- The largest key of a toy's remote control, for children from three up; 100,000 a year.
- Datum: the remote's outer face at z = 0, and the centre of the rubber plunger under the key at x = y = 0.
- Opening in the face: a rounded triangle 38.9 mm wide. Its straight base is at y = -9.25, its tip at y = 16.5, and its corners have 4.85 mm radius. The face is 1.7 mm thick.
- Plunger: 5.6 mm across, its top at z = -2.75 at rest. It travels 0.8 mm, needs about 1.5 N and pushes the key back.
- The key goes in from inside. It must not come out through the face, and must still stand above it when pressed.

The key follows the opening with 0.25 mm of play all round, so it slides without catching. It stands 2 mm above the face and is still 1.2 mm proud after its 0.8 mm stroke. Its upper edge is rounded by 1 mm for small fingers.

A flange 1 mm thick runs round the foot. It reaches 0.65 mm behind the face, past the play, and holds the key in. The plunger presses it up from below.

A solid block this size would sink, so the key is a hollow cap with walls and top 1.3 mm thick. A 3 mm stem in the middle carries the finger's force straight to the plunger.

It is injection moulded in ABS. The mould parts under the flange and opens along the key's travel, so no slide is needed. The gate is at the flange's edge, which stays hidden under the face.

The model, in CadQuery:

```python
"""Top key."""

import math
import cadquery as cq

DRAFT = 1.0
SLIGHT = 0.7
CORNER_R = 0.8
REMOTE_WALL = 1.7
TOP_KEY = [(-25, -9), (25, -9), (0, 18.5)]
KEY_RISE = 2
KEY_FOOT, KEY_FLANGE = -REMOTE_WALL - 1.05, 0.9


def slope(degrees):
    return math.tan(math.radians(degrees))


def grown(points, by):
    """The outline with each side moved outward."""
    corners = [cq.Vector(*p) for p in points]
    out = []
    for before, here, after in zip(corners[-1:] + corners, corners, corners[1:] + corners[:1]):
        m, n = (side.normalized().cross(cq.Vector(0, 0, 1)) for side in (here - before, after - here))
        moved = here + (m + n) * (by / (1 + m.dot(n)))
        out.append((moved.x, moved.y))
    return out


def rounded(points, radius):
    """The outline with its corners rounded."""
    return cq.Sketch().polygon([*points, points[0]]).vertices().fillet(radius)


def prism(points, start, end, radius):
    """The outline, true to size at start and narrowing by the draft toward end."""
    height = end - start
    top = rounded(grown(points, -height * slope(DRAFT)), radius)
    return (
        cq.Workplane("XY", origin=(0, 0, start))
        .placeSketch(rounded(points, radius), top.moved(cq.Location(cq.Vector(0, 0, height))))
        .loft(ruled=True)
    )


points = TOP_KEY
radius = 4.6

flange = (
    cq.Workplane("XY", origin=(0, 0, KEY_FOOT))
    .placeSketch(rounded(grown(points, KEY_FLANGE), radius + KEY_FLANGE))
    .extrude(1)
)
cavity = prism(grown(points, -1.3), KEY_FOOT, KEY_RISE - 1.3, radius - 1.3)
pillar = (
    cq.Workplane("XY", origin=(0, 0, KEY_FOOT))
    .circle(3 / 2)
    .extrude(KEY_RISE - 1 - KEY_FOOT, taper=-SLIGHT)
)

cap = (
    prism(points, KEY_FOOT + 0.5, KEY_RISE, radius)
    .faces(">Z")
    .edges()
    .fillet(1)
    .union(flange)
    .cut(cavity)
    .union(pillar)
)

# the cavity's roof, around its rim and around the pillar
roof = KEY_RISE - 1.3
result = cap.edges(
    cq.selectors.BoxSelector((-30, -30, roof - 0.1), (30, 30, roof + 0.1))
).fillet(CORNER_R)
```
